Please design a lid for the wiring space in an instrument. It keeps fingers and loose strands away from terminals at 24 V while the display above is off. An electrician removes it with one screwdriver.

The lid lies on a flat plastic deck; take the deck's centre as zero. The opening to close is the part of a 72 mm circle that lies left of x = 12.5 and between y = -25 and 25. A cable comes up through a slot 9 mm (x) by 17 mm (y), centred on (21, 0), and must not rub on the lid. The deck offers a hole for a 2.9 mm tapping screw at (17.5, 17) and a peg 3 mm across and 2 mm high at (17.5, -17).

The display's foot leaves a circle of 78 mm free. Its cable lies from 1.7 mm above the deck. Quantity 3,000 a year.

With only 1.7 mm under the cable, a flat sheet is the natural lid. It is laser cut from 0.8 mm stainless steel 304, tumbled to take off the burr, and needs no bends.

The outline follows the opening and overlaps it: 2 mm at the round end, 2.5 mm along each side. At 76 mm across it stays 1 mm inside the display's foot. The straight edge runs out to x = 21.5, to reach the screw and the peg.

That edge would cross the cable's slot, so it has a notch there that stands back 1.5 mm from the slot. The notch still leaves 2.5 mm of lid beyond the opening.

Both holes are 3.3 mm. One takes the screw and the other drops over the peg, which stops the lid turning, so a single screw is enough.

The model, in build123d:

```python
"""Terminal cover."""

from build123d import *

LID_R, LID_X, LID_W, LID_T, LID_SCREW, LID_PEG, LID_HOLE = 38, 21.5, 55, 0.8, (17.5, 17), (17.5, -17), 3.3
DISPLAY_PLUG = (21, 0)
DECK_SLOT = (9, 17, 2)
LID_SETBACK = 1.5


def segment(radius, x, width):
    """The middle of a disc, as wide as width and left of x."""
    with BuildSketch() as outline:
        Circle(radius)
        with Locations((x, 0)):
            Rectangle(2 * radius, width, align=(Align.MAX, Align.CENTER), mode=Mode.INTERSECT)
        fillet(outline.vertices(), 3)
    return outline.sketch


with BuildPart() as lid:
    with BuildSketch():
        add(segment(LID_R, LID_X, LID_W))
        with Locations(DISPLAY_PLUG):  # its cut edge stands back from the harness
            RectangleRounded(DECK_SLOT[0] + 2 * LID_SETBACK, DECK_SLOT[1] + 2 * LID_SETBACK, DECK_SLOT[2] + LID_SETBACK, mode=Mode.SUBTRACT)
    extrude(amount=LID_T)
    with Locations(LID_SCREW, LID_PEG):
        Hole(LID_HOLE / 2)

result = lid.part
```
